On top of a latch-release module an arm swings from straight ahead to either side and pushes one of two levers rearward. Datum: output axis, plate underside z = 0, y to the rear.

- Shaft: 3 mm, 2.5 mm over a flat from z = 2 to 10; accepts 30 N along it.
- Below: plate top z = 1.2; screw heads 2.8 mm across at x = ±4.5 up to z = 2.2, others beyond 13.8 mm radius up to z = 2.7.
- Levers: pushed faces at x = ±8.4 to ±11.8, y = 1.7 at rest. Contact sinks from z = 8 to 5. Push to y = 7.3 by 110° of swing; stay short of y = 10.5 at 120°. Never touch the other lever.
- Carry a 4 × 4 mm magnet, readable from above.
- Torque: 45 N mm steady, 170 N mm at stall.
- Room: 16.5 mm radius.
- Indoors; 100,000 a year.

The arm needs stiffness, a D bore and a magnet seat in one small piece, so I mould it in PA6-GF30.

The nose has 4.1 mm radius, centred 10.8 mm out. It brings the lever to y = 7.4 at 108° and to 9.5 at 120°. The body spans z = 4 to 9.8, so its flank covers the sinking contact and its underside clears every screw head. The tail stays within 6.2 mm of the axis, short of the other lever's corner at 8.6 mm.

A 5 mm hub reaches down to z = 1.6. A ledge in the bore stops on the shoulder of the shaft's flat. Two small ribs hold the arm while epoxy fills the bore. Even if the bond alone took the stall torque, it would see 170 / (50 mm² × 1.5 mm) = 2.3 MPa.

The magnet sits 6.5 mm out, 0.1 mm proud, on three crush ribs that spare the wall. Three pockets, 4 mm deep and open upward, thin the heavy sections.

CAD program (CadQuery, mm):

```python
"""Cam arm. About the output shaft, its nose toward -y."""

import cadquery as cq

DRAFT = 1
BORE_DRAFT = 0.5
LEAD_IN = 0.3
SEAT_PLAY = 0.1  # of a moulded seat over what it takes
ROOT_R = 0.4  # of moulded inside corners
ARM_W, ARM_TAIL, ARM_NOSE, ARM_CORNER, ARM_EDGE = 8.2, 5, 10.8, 0.8, 0.5
ARM_BOTTOM, ARM_TOP = 4, 9.8
ARM_HUB_D, ARM_HUB_BOTTOM, LEDGE_EDGE = 5, 1.6, 0.1
CRUSH_D, CRUSH = 0.6, 0.1  # half-round ribs give way, so that the wall round the magnet does not stretch
SHAFT_CRUSH = 0.04  # pushes on with about 20 N, of the 30 N that the gearmotor allows
SHAFT_RIBS, MAGNET_RIBS, RIB_L = 2, 3, 1.2
POCKET_DEPTH, POCKET_FLOOR_R = 4, 0.2
POCKET_R = 0.3
REAR_POCKET_W, REAR_POCKET_YS, REAR_RIB_R = 5.6, (1.4, 3.3), 2.3
POCKET_W, MID_POCKET_YS, MID_RIB_R = 4.4, (-4.2, -2.3), 2.8
NOSE_RIB_R = 3.6
EJECTOR_D, EJECTOR_X, EJECTOR_DEPTH = 1.4, 2.7, 0.1
MAGNET_D, MAGNET_Y, MAGNET_PROUD = 4, -6.5, 0.1
MAGNET_H = 4
OUT_D, OUT_FLAT, OUT_L, FLAT_FROM = 3, 2.5, 10, 2

top, parting = ARM_TOP, ARM_TOP - ARM_EDGE
arm = (
    cq.Workplane(origin=(0, 0, parting))
    .moveTo(ARM_W / 2, -ARM_NOSE)
    .lineTo(ARM_W / 2, ARM_TAIL - ARM_CORNER)
    .tangentArcPoint((-ARM_CORNER, ARM_CORNER))
    .lineTo(-ARM_W / 2 + ARM_CORNER, ARM_TAIL)
    .tangentArcPoint((-ARM_CORNER, -ARM_CORNER))
    .lineTo(-ARM_W / 2, -ARM_NOSE)
    .threePointArc((0, -ARM_NOSE - ARM_W / 2), (ARM_W / 2, -ARM_NOSE))
    .close()
    .extrude(ARM_BOTTOM - parting, taper=DRAFT)
    .faces(">Z")
    .wires()
    .toPending()
    .extrude(ARM_EDGE, taper=DRAFT)
    .faces("<Z or >Z")
    .edges()
    .fillet(ARM_EDGE)
)

# hub
hub = (
    cq.Workplane(origin=(0, 0, ARM_BOTTOM))
    .circle(ARM_HUB_D / 2)
    .extrude(ARM_HUB_BOTTOM - ARM_BOTTOM, taper=DRAFT)
)
arm = arm.union(hub).edges(cq.selectors.NearestToPointSelector((0, 0, ARM_BOTTOM))).fillet(ROOT_R)

# D bore for the N20 shaft, 3 mm and 2.5 over the flat. Two ribs press the flats together; epoxy fills the gap
# on the round side over the whole length, so that the solid wall takes the torque.
# the mouth is round; the flat begins with a ledge, which stops on the shaft's shoulder
flat = (
    cq.Workplane()
    .box(2 * OUT_D, OUT_D, OUT_L, centered=(True, False, False))
    .translate((0, OUT_FLAT - OUT_D / 2, FLAT_FROM))
    .edges("|X")
    .chamfer(LEDGE_EDGE)
)
bore = (
    cq.Workplane(origin=(0, 0, ARM_HUB_BOTTOM))
    .circle((OUT_D + SEAT_PLAY) / 2)
    .extrude(ARM_TOP - ARM_HUB_BOTTOM)
    .cut(flat)
)
arm = arm.cut(bore).faces("<Z").edges(cq.selectors.RadiusNthSelector(0)).chamfer(LEAD_IN)
shaft_ribs = (
    cq.Workplane(origin=(0, 0, ARM_BOTTOM))
    .polarArray(
        (OUT_D + CRUSH_D) / 2 - SHAFT_CRUSH, 180 + 90 / SHAFT_RIBS, 180 / SHAFT_RIBS, SHAFT_RIBS, fill=False
    )
    .circle(CRUSH_D / 2)
    .extrude(RIB_L)
)
arm = arm.union(shaft_ribs)

# magnet seat; its ribs stand on the thick walls
arm = (
    arm.faces(">Z")
    .workplane(origin=(0, MAGNET_Y, top))
    .cskHole(MAGNET_D + SEAT_PLAY, MAGNET_D + 2 * LEAD_IN, 90, depth=MAGNET_H - MAGNET_PROUD)
)
magnet_ribs = (
    cq.Workplane(origin=(0, MAGNET_Y, top + MAGNET_PROUD - MAGNET_H))
    .polarArray((MAGNET_D + CRUSH_D) / 2 - CRUSH, -90, 360, MAGNET_RIBS)
    .circle(CRUSH_D / 2)
    .extrude(RIB_L)
)
arm = arm.union(magnet_ribs)

# pockets behind the shaft, between shaft and magnet, and in the nose
rear_pocket = (
    cq.Sketch()
    .push([(0, sum(REAR_POCKET_YS) / 2)])
    .rect(REAR_POCKET_W, REAR_POCKET_YS[1] - REAR_POCKET_YS[0])
    .reset()
    .circle(REAR_RIB_R, mode="s")
    .reset()
    .vertices()
    .fillet(POCKET_R)
    .reset()
)
middle_pocket = (
    cq.Sketch()
    .push([(0, sum(MID_POCKET_YS) / 2)])
    .rect(POCKET_W, MID_POCKET_YS[1] - MID_POCKET_YS[0])
    .reset()
    .push([(0, 0), (0, MAGNET_Y)])
    .circle(MID_RIB_R, mode="s")
    .reset()
    .vertices()
    .fillet(POCKET_R)
    .reset()
)
nose_pocket = (
    cq.Sketch()
    .push([(0, (MAGNET_Y - ARM_NOSE) / 2)])
    .slot(MAGNET_Y + ARM_NOSE, POCKET_W, angle=90)
    .reset()
    .push([(0, MAGNET_Y)])
    .circle(NOSE_RIB_R, mode="s")
    .reset()
    .vertices(">Y")
    .fillet(POCKET_R)
    .reset()
)
pockets = (
    cq.Workplane(origin=(0, 0, top))
    .placeSketch(rear_pocket, middle_pocket, nose_pocket)
    .extrude(-POCKET_DEPTH, taper=BORE_DRAFT)
    .faces("<Z")
    .edges()
    .fillet(POCKET_FLOOR_R)
)
arm = arm.cut(pockets)

# ejector pin marks
marks = (
    cq.Workplane(origin=(0, 0, top))
    .pushPoints([(-EJECTOR_X, 0), (EJECTOR_X, 0)])
    .circle(EJECTOR_D / 2)
    .extrude(-EJECTOR_DEPTH)
)
result = arm.cut(marks)
```
